A servo's small motor drives its gear train through this pinion, at up to 26,000 rpm and 6.7 mN·m. Heights count from the motor's front face.

- Shaft: 1.5 mm, knurled to 1.55 mm over the ridges, ending at 2.35 mm. The motor's nose is 0.7 mm high.
- Mating wheel: aluminium, 50 teeth, module 0.3, 20°, profile shift −0.4, axis 9.0 mm away. Its teeth lie from 1.4 to 2.2 mm and can lift by 0.15 mm.
- Reduction 5:1.
- Surroundings: a round room 4.6 mm across with its ceiling at 2.6 mm.
- Greased; no water; reversing constantly.
- 50,000 a year.

Five to one against 50 teeth means 10 teeth at module 0.3. So few would be undercut, so the profile is shifted out by 0.4, which matches the wheel and keeps the 9.0 mm centres. The tips come to 3.84 mm and clear the room by 0.38 mm a side.

The tooth load is small, 6.7 mN·m / 1.5 mm = 4.5 N, so free-cutting brass will do. It turns and hobs cleanly, and the shaft's ridges bite into it. The bore is 1.5 mm, which leaves 0.5 mm of brass under the tooth roots, and a chamfer at the motor's end starts the press.

The pinion is 1.6 mm long, twice the wheel's face. Its end is level with the shaft's, so the wheel stays in full mesh when it lifts, and the rest of the length adds grip on the knurl.

The model, in FreeCAD:

```python
"""Motor pinion. z = 0 is its outer end, 2.35 above the motor's front face, and z runs toward the motor."""

import math
import FreeCAD as App
import Part
from FreeCAD import Vector

SHORT_LEAD_IN = 0.15
STAGE_1 = (0.3, 10, 50, 0.4)  # module, pinion's teeth, wheel's teeth, profile shift (out on the pinion, in on the wheel)
PINION_BACKLASH = 0.015
MOTOR_SHAFT_D = 1.5
MOTOR_PINION_LENGTH = 1.6


def pinion(stage):
    """Module, teeth, shift and backlash of a stage's pinion."""
    return stage[0], stage[1], stage[3], PINION_BACKLASH


def tip_d(gear):
    module, teeth, shift, _ = gear
    return module * (teeth + 2 + 2 * shift)


def polar(radius, angle):
    return Vector(radius * math.cos(angle), radius * math.sin(angle), 0)


def gear_outline(gear):
    """Involute teeth of 20 degrees, the first one on +x."""
    module, teeth, shift, backlash = gear
    pressure, pitch = math.radians(20), 2 * math.pi / teeth
    base = module * teeth / 2 * math.cos(pressure)
    tip = tip_d(gear) / 2
    root = tip - 2.25 * module
    thickness = module * (math.pi / 2 + 2 * shift * math.tan(pressure)) - backlash

    def half_angle(radius):
        roll = math.acos(min(1, base / radius))
        return thickness / (module * teeth) + math.tan(pressure) - pressure - math.tan(roll) + roll

    foot = max(base, root)
    flank = [(r, half_angle(r)) for r in (foot, 0.55 * foot + 0.45 * tip, tip)]
    gap = half_angle(foot)
    tooth = []
    if base > root:
        tooth.append(Part.LineSegment(polar(root, -gap), polar(foot, -gap)).toShape())
    tooth.append(Part.Arc(*[polar(r, -a) for r, a in flank]).toShape())
    tooth.append(Part.Arc(*[polar(tip, side * half_angle(tip)) for side in (-1, 0, 1)]).toShape())
    tooth.append(Part.Arc(*[polar(r, a) for r, a in reversed(flank)]).toShape())
    if base > root:
        tooth.append(Part.LineSegment(polar(foot, gap), polar(root, gap)).toShape())
    tooth.append(Part.Arc(*[polar(root, a) for a in (gap, pitch / 2, pitch - gap)]).toShape())
    edges = [edge.rotated(Vector(0, 0, 0), Vector(0, 0, 1), k * 360 / teeth) for k in range(teeth) for edge in tooth]
    return Part.Face(Part.Wire(edges))


piece = gear_outline(pinion(STAGE_1)).extrude(Vector(0, 0, MOTOR_PINION_LENGTH))
piece = piece.cut(Part.makeCylinder(MOTOR_SHAFT_D / 2, MOTOR_PINION_LENGTH))
piece = piece.cut(
    Part.makeCone(
        MOTOR_SHAFT_D / 2,
        MOTOR_SHAFT_D / 2 + SHORT_LEAD_IN,
        SHORT_LEAD_IN,
        Vector(0, 0, MOTOR_PINION_LENGTH - SHORT_LEAD_IN),
    )
)

result = piece
Part.show(result)
```
